We need a bolted joint between a fork's sliding arm and its beam, so that the two can be lined up after welding.

The arm is steel tube, 50 wide and 79.5 mm high, and ends square against your part. Datum is the tube's vertical centreline and its underside. On the beam side is a 10 mm plate with four 13 mm holes, at 55 mm either side and at heights of 25.5 and 70.5 mm. M10 x 25 screws with 2 mm washers come from that side; there is no room for nuts behind. The joint carries 1.7 kN down and a moment of 0.85 kN m that pulls its lower edge apart. 240 a year, four on each machine.

With no room for nuts, the threads have to be in this part. An M10 x 25 less washer and plate leaves 13 mm, so 15 mm plate takes it all. It is S235, laser-cut, drilled and tapped, and welded to the tube's end.

The flange is 144 x 94 mm: 17 mm of edge beyond the screws, 6 mm below the tube and 8.5 mm above for the weld.

The moment tips the joint about its top edge, 62.5 mm above the lower screws. These take about 6.3 kN each, or 109 MPa on an M10. From screw to tube is 30 mm, so the plate bends with 190 N m over half its height, 47 mm: about 110 MPa. The play for lining up is in the beam's 13 mm holes, so the threads here can sit at fixed places.

CAD program (OpenSCAD, mm):

```openscad
// Carrier flange. x is from the tube's centreline; y is the height above the machine's floor, with the tube's underside at 1259.5.

$fn = 96;
eps = 0.01;

function grid(xs, ys) = [for (x = xs, y = ys) [x, y]];
function both(size, centre = 0) = [centre - size, centre + size];

FRAME_TOP = 1380;
CARRIER_H = 80;
CARRIER_FLANGE_T = 15;
CARRIER_SCREWS = grid(both(55), [1285, 1330]);
RAIL_25_TOP = 40;
SHIM_T = 1;
GRINDING_STOCK = 0.5;
FORK_SEAT = FRAME_TOP - SHIM_T - RAIL_25_TOP;
CARRIER_TOP = FORK_SEAT + GRINDING_STOCK;
CARRIER_LOW = CARRIER_TOP - CARRIER_H;

module holes(d, places, depth) {
    for (p = places)
        translate([p[0], p[1], -eps])
            cylinder(d = d, h = depth + 2 * eps);
}

module box(x0, x1, y0, y1, r) {
    translate([x0 + r, y0 + r])
        offset(r = r)
            square([x1 - x0 - 2 * r, y1 - y0 - 2 * r]);
}

module carrier_flange() {
    difference() {
        linear_extrude(height = CARRIER_FLANGE_T)
            box(-72, 72, CARRIER_LOW - 6, CARRIER_TOP + 8, r = 5);
        holes(10, CARRIER_SCREWS, CARRIER_FLANGE_T);
    }
}

carrier_flange();
```
